Three toughened glasses, each 3 mm thick, close the front of a crawler's light pod, and this frame holds them on their seals against gas at up to 0.5 bar. The pod's front is 92 mm wide, and its flat underside lies 16.5 mm below the line of the glasses; on that line are a 29 mm glass in the middle, for a camera that needs a clear 24 mm, and a 23 mm glass 30.5 mm to each side, for lamps that need 18 mm. The pod offers M2 threads 17.5 mm from the middle, 11 mm above and below the line, and 41.5 mm from the middle, 9.5 mm above and below; a turning camera head passes 11 mm ahead of the pod's face, the frame meets sewage and is wiped daily, and 150 are needed a year.

The head that turns in front allows less than 11 mm, so the bezel is a 10 mm plate. It is milled from 6061-T6, then polished and anodised, which makes it easy to wipe.

Each glass lies in a recess cut from behind, 0.2 mm wider than the glass and 4.15 mm deep. The 1.15 mm left over takes a 1.5 mm O-ring, squeezed by 23 %. It presses the glass evenly on the pod's seal and keeps metal off it. The openings are 25 and 19 mm, with a 1 mm chamfer that takes off the sharp edge. The glasses lie 7 mm behind the bezel's front, so dirt gathers before them, and the daily wipe must reach into each opening.

Below the camera's recess only 1.9 mm would remain to the pod's underside, so the outline dips there by 4 mm in a short tongue.

At 0.5 bar the gas pushes with about 60 N, or 7.5 N for each of the eight M2 screws. The squeezed O-rings push harder, with or without gas: at some 1 to 2 N per mm, their 220 mm give 220 to 440 N, or 28 to 55 N for each screw. A stainless M2 screw yields only at about 900 N. Their heads are sunk 2.2 mm and stay clear of the turning head.

The model, in build123d:

```python
"""Pod bezel. x runs across from the middle, z points up and the front looks to -y; the pod's face lies at y = -40, the line of the glasses at z = 63.5 and the pod's underside at z = 47."""

from build123d import *

X = Vector(1, 0, 0)
Y = Vector(0, 1, 0)
SIDES = (1, -1)
CLEARANCE = {2: 2.4, 2.5: 2.9, 3: 3.4, 4: 4.5, 5: 5.5, 6: 6.6}
CAP_HEAD = {2: (3.8, 1.5), 2.5: (4.5, 2), 3: (5.5, 2.5), 4: (7, 3), 5: (8.5, 4), 6: (10, 5), 8: (13, 6)}  # ISO 4762: head, key
GROOVE = {1: (1.4, 0.75), 1.5: (2.1, 1.15)}  # cord: width and depth of its groove
CARRIER_Z = (-57.5, 47)
POD_Y = (-40, 56)
POD_Z = 63.5
POD_BEZEL_T = 10
POD_SECTION = [(0, 83.5), (41, 79.5), (46, 74.5), (46, 51), (42, CARRIER_Z[1])]
POD_LAMP_X = 30.5
POD_BEZEL_SCREWS = [(s * x, POD_Z + t * z) for s in SIDES for t in SIDES for x, z in ((17.5, 11), (41.5, 9.5))]
GLASS_T, LAMP_GLASS, CAMERA_GLASS = 3, 23, 29
CUSHION = GROOVE[1.5][1]  # what is left of the O-ring between a glass and its bezel


def mirrored(half):
    """A whole outline from its right half."""
    return half + [(-a, b) for a, b in reversed(half) if a]


def facing(y):
    """The plane at y, drawn in x and z; it looks forward."""
    return Plane.XZ.offset(-y)


def seat(point, way, spin=0):
    """A place whose z points along way; its x starts along X, or along Y if way lies along X."""
    start = Y if abs(way.X) > 0.5 else X
    return Plane(point, x_dir=start, z_dir=way).location * Rot(0, 0, spin)


def seats(plane, points, way):
    return [seat(plane.from_local_coords(p), way) for p in points]


def chamfered(points):
    """The corners of an outline; a third number in a point chamfers that corner."""
    corners = []
    for before, here, after in zip(points[-1:] + points[:-1], points, points[1:] + points[:1]):
        spot = Vector(*here[:2])
        corners += [spot + (Vector(*other[:2]) - spot).normalized() * here[2] for other in (before, after)] if len(here) > 2 else [spot]
    return corners


def outline(points):
    corners = chamfered(points)
    face = Face(Wire.make_polygon(corners))
    return face if face.normal_at().Z > 0 else Face(Wire.make_polygon(corners[::-1]))


def hole(places, steps, thread=None, fit=False):
    """Cuts a round hole at each place; steps are diameter and depth, from the mouth down. Its first diameter may be a thread, or a fit."""
    wall = [(d / 2, -depth) for d, depth in steps]
    shape = Solid.revolve(Plane.XZ * outline([(0, 0), *wall, *([(0, wall[-1][1])] if wall[-1][0] else [])]), 360, Axis.Z)
    with Locations(*places):
        add(shape, mode=Mode.SUBTRACT)


def drill(places, d, depth, point=False):
    hole(places, [(d, 0), (d, depth), *([(0, depth + 0.3 * d)] if point else [])])


def counterbore(places, m, sunk, depth):
    head = CAP_HEAD[m][0] + 0.5
    hole(places, [(head, 0), (head, sunk), (CLEARANCE[m], sunk), (CLEARANCE[m], depth)])


POD_LAMPS = [(s * POD_LAMP_X, POD_Z) for s in SIDES]


def window(front, thickness, centres, glass):
    """Openings of a bezel; the glass lies in a recess behind each, and an O-ring holds it down on its seal."""
    hole(seats(front, centres, -Y), [(glass - 2, 0), (glass - 4, 1), (glass - 4, thickness)])
    drill(seats(front.offset(-thickness), centres, Y), glass + 0.2, GLASS_T + CUSHION)


front = POD_Y[0] - POD_BEZEL_T
with BuildPart() as bezel:
    with BuildSketch(facing(POD_Y[0])) as section:
        add(outline(mirrored([*POD_SECTION, (17, CARRIER_Z[1]), (9, CARRIER_Z[1] - 4)])))
        fillet([v for v in section.vertices() if abs(v.X) > 5], 4.5)
    extrude(amount=POD_BEZEL_T)
    chamfer(bezel.faces().sort_by(Axis.Y)[0].edges(), 1)
    window(facing(front), POD_BEZEL_T, POD_LAMPS, LAMP_GLASS)
    window(facing(front), POD_BEZEL_T, [(0, POD_Z)], CAMERA_GLASS)
    counterbore(seats(facing(front), POD_BEZEL_SCREWS, -Y), 2, 2.2, POD_BEZEL_T)

result = bezel.part
```
